We need the floor of a three-port module cage, 100,000 a year. Measure x from its front edge, y from the centre and z from the circuit board, in mm. Modules slide on it at z 0.7.

The cage's side walls have outer faces at y ±28.625, with lugs 1.1 wide, tops at z 2.55, at x 12.9, 26.4, 40.2 (-y) and 10.3, 26.4, 39.9 (+y). Near the front each wall has a tongue 2.8 long, its middle at x 3.2, that reaches down to z 0.45. Pins 2 wide come down at y -28.5 and 9.5, x 12.9 to 39.9 every 9, and at y -9.5 and 28.5, x 17.4 to 44.4 every 9.

Partitions bring tab pairs, 2.5 long overall, at y 9.5, x 6.5, 17.4, 26.4, 35.4, and y -9.5, x 6.5, 21.9, 30.9, 39.9. These are folded underneath.

Three contact springs, 16 wide, wrap the front edge, one centred on each port at y -19, 0 and 19; the six tails of each, 2.7 apart, pass at x 8.3. Each port's two latch tips, at x 17.6 and 8.9 either side of its middle, are checked by eye through the floor. The plate must ground to the board near x 42.7 and end before x 44.

Grounding needs spring, and the flanges need bends, so the plate is spring-hard phosphor bronze, 0.25 mm, stamped in a progressive die and plated with tin over nickel.

Two upturned flanges lie against the side walls. Three windows in each snap over the lugs, with 0.03 mm above them, so the walls cannot lift out. The pin slots are 2.5 x 0.35 mm, which leaves 0.25 mm at each end of a pin's shoulder. Along the sides they run on through the bend. The slots for the tab pairs are 1.1 mm wide, to give room for the tabs' bend radius.

At the rear, six leaves per port, 1.8 mm wide, are slit free and bent down. Their crests lie about 0.1 mm below the board's face, so pressing the cage home loads them against its ground. Their bends run along the grain and have 0.75 mm inside instead of 0.5.

The front edge is notched 0.25 mm back for each spring, with a small window for each tail.

The six peepholes lie 1 mm inward of the latch tips, to stay clear of the slots for tabs and pins. The tips are seen through them at a slant, before the cage goes on its board.

CAD program (CadQuery, mm):

```python
"""Bottom plate. The circuit board's face is at z = 2.05 here, not 0."""

from math import tan
import cadquery as cq

T = 0.25  # spring-hard phosphor bronze strip
R = 2 * T  # its least inner bend radius
GRAIN_R = 1.5 * R  # for bends along its grain
PLAY = 0.1
BEND = T + R
PITCH = 19
PORTS = (-PITCH, 0, PITCH)
WALL_Y = 1.5 * PITCH
SIDE = WALL_Y + T / 2
BOARD, FLOOR = 2.05, 2.75  # the host board's face; the ports' floor
LATCH_TIP = 17.6
LUG_W = 1.1
LUG_L = 1
LUG_TOP = 4.6
LUG_X = {-1: (12.9, 26.4, 40.2), 1: (10.3, 26.4, 39.9)}
KEY_X, KEY_L = 3.2, 2.8  # tongue of each side wall in the bottom plate's edge
PIN_PITCH = 9
ROW_A = [12.9 + PIN_PITCH * i for i in range(4)] + [50.6]
ROW_B = [17.4 + PIN_PITCH * i for i in range(5)]
ROWS = {-WALL_Y: ROW_A, -PITCH / 2: ROW_B, PITCH / 2: ROW_A, WALL_Y: ROW_B}
TAB_W = 1.1
TAB_PITCH = 1.4
NOSE_TAB = 6.5
TAB_SLOT = (TAB_PITCH + TAB_W + 0.6, 1.1)  # wide enough for the tabs' bend radius
SLOT_W, SLOT_L = 0.35, 2.5
PLATE_END, FLANGE_X, FLANGE_TOP = 43.6, {-1: 10.1, 1: 9.2}, 6.5
NOSE_L = 8.9
LEAVES, LEAF_PITCH, LEAF_SLIT, LEAF_X, LEAF_DROP = 6, 2.1, 0.3, (38.8, 41.3, 42.7), 0.65
PEEP_Y, PEEP = 7.9, (1.3, 0.6)
FINGER = 2.7
NOTCH = 0.25
WIDE = 6  # fingers
SPRING_W = 16
CATCH_X = 8.2
CATCH = (1.1, 1)
SHEET = cq.Plane.XY(origin=(0, 0, FLOOR - T))  # underside of the plate


def span(plane, x0, x1, y0, y1):
    """A rectangle between its sides, ready to extrude."""
    return cq.Workplane(plane).moveTo((x0 + x1) / 2, (y0 + y1) / 2).rect(abs(x1 - x0), abs(y1 - y0))


def strip(plane, width, *path, r=R):
    """Bent sheet, centred on the plane, along a middle line of corners (u, v), with inner bend radius r."""
    corners = [cq.Vector(*p) for p in path]
    profile = cq.Workplane(plane)
    # Out along one face of the sheet, back along the other
    for points in (corners, corners[::-1]):
        ways = [(b - a).normalized() for a, b in zip(points, points[1:])]
        left = [cq.Vector(-way.y, way.x) * (T / 2) for way in ways]
        first = points[0] + left[0]
        if points is corners:
            profile = profile.moveTo(first.x, first.y)
        else:
            profile = profile.lineTo(first.x, first.y)
        for i in range(1, len(ways)):
            reach = (r + T / 2) * tan(ways[i - 1].getAngle(ways[i]) / 2)
            start = points[i] + left[i - 1] - ways[i - 1] * reach
            end = points[i] + left[i] + ways[i] * reach
            profile = profile.lineTo(start.x, start.y).tangentArcPoint((end.x, end.y), relative=False)
        last = points[-1] + left[-1]
        profile = profile.lineTo(last.x, last.y)
    return profile.close().extrude(width / 2, both=True)


def openings(places, length, width, r=0):
    """Cutters for rectangular openings in the plate, with corner radius r."""
    cutters = cq.Workplane(SHEET).pushPoints(places).rect(length, width).extrude(T)
    return cutters.edges("|Z").fillet(r) if r else cutters


def tab_places(pins):
    """The middles of a partition's pairs of tabs."""
    return [NOSE_TAB] + [x + PIN_PITCH / 2 for x in pins[:3]]


z, flange_y = FLOOR - T / 2, SIDE + T / 2
plate = span(SHEET, 0, NOSE_L - BEND, -SIDE, SIDE).extrude(T)
plate = plate.union(span(SHEET, 0, PLATE_END, R - SIDE, SIDE - R).extrude(T))

# Flanges with windows for the shell's lugs
for s in (-1, 1):
    side = (
        span("XZ", FLANGE_X[s], PLATE_END, BOARD, FLANGE_TOP)
        .extrude(2 * SIDE, both=True)
        .edges("<X and >Z")
        .fillet(0.5)
        .union(span("XZ", NOSE_L, PLATE_END, BOARD, FLOOR + BEND).extrude(2 * SIDE, both=True))
    )
    flange = strip(
        "YZ", 2 * PLATE_END, (s * (SIDE - BEND), z), (s * flange_y, z), (s * flange_y, FLANGE_TOP)
    ).intersect(side)
    for x in LUG_X[s]:
        over_pin = any(abs(x - p) < 1 for p in ROWS[s * WALL_Y])
        bottom = BOARD if over_pin else LUG_TOP - LUG_L
        window = span("XZ", x - LUG_W / 2 - 0.15, x + LUG_W / 2 + 0.15, bottom, LUG_TOP + 0.03)
        flange = flange.cut(window.extrude(2 * SIDE, both=True))
    for x in ROWS[s * WALL_Y]:
        slot = span("XZ", x - SLOT_L / 2, x + SLOT_L / 2, BOARD, FLOOR + R + 0.05)
        flange = flange.cut(slot.extrude(2 * SIDE, both=True))
    plate = plate.union(flange)

# The notch in the front edge that takes each spring, and the windows for its tails
catches = [
    (CATCH_X + CATCH[0] / 2, y + (i - (WIDE - 1) / 2) * FINGER) for y in PORTS for i in range(WIDE)
]
plate = (
    plate.cut(openings([(0, y) for y in PORTS], 2 * NOTCH, SPRING_W + 2 * PLAY))
    .cut(openings(catches, *CATCH, r=0.15))
    .cut(
        openings(
            [(LEAF_X[0] + PLATE_END / 2, y) for y in PORTS], PLATE_END, LEAVES * LEAF_PITCH + LEAF_SLIT
        )
    )
    .cut(openings([(LATCH_TIP, y + dy) for y in PORTS for dy in (-PEEP_Y, PEEP_Y)], *PEEP, r=0.2))
)
for y, pins in ROWS.items():
    plate = plate.cut(openings([(x, y) for x in pins], SLOT_L, SLOT_W))
    if abs(y) < WALL_Y:
        plate = plate.cut(openings([(x, y) for x in tab_places(pins)], *TAB_SLOT, r=0.2))
    else:
        plate = plate.cut(openings([(KEY_X, y)], KEY_L + 0.2, SLOT_W))

# Leaves that press on the board's ground
leaf = strip(
    "XZ",
    LEAF_PITCH - LEAF_SLIT,
    (LEAF_X[0], z),
    (LEAF_X[1], z),
    (LEAF_X[2], z - LEAF_DROP),
    (PLATE_END, z - LEAF_DROP / 3),
    r=GRAIN_R,
)
for y in PORTS:
    for i in range(LEAVES):
        plate = plate.union(leaf.translate((0, y + (i - (LEAVES - 1) / 2) * LEAF_PITCH, 0)))

result = plate
```
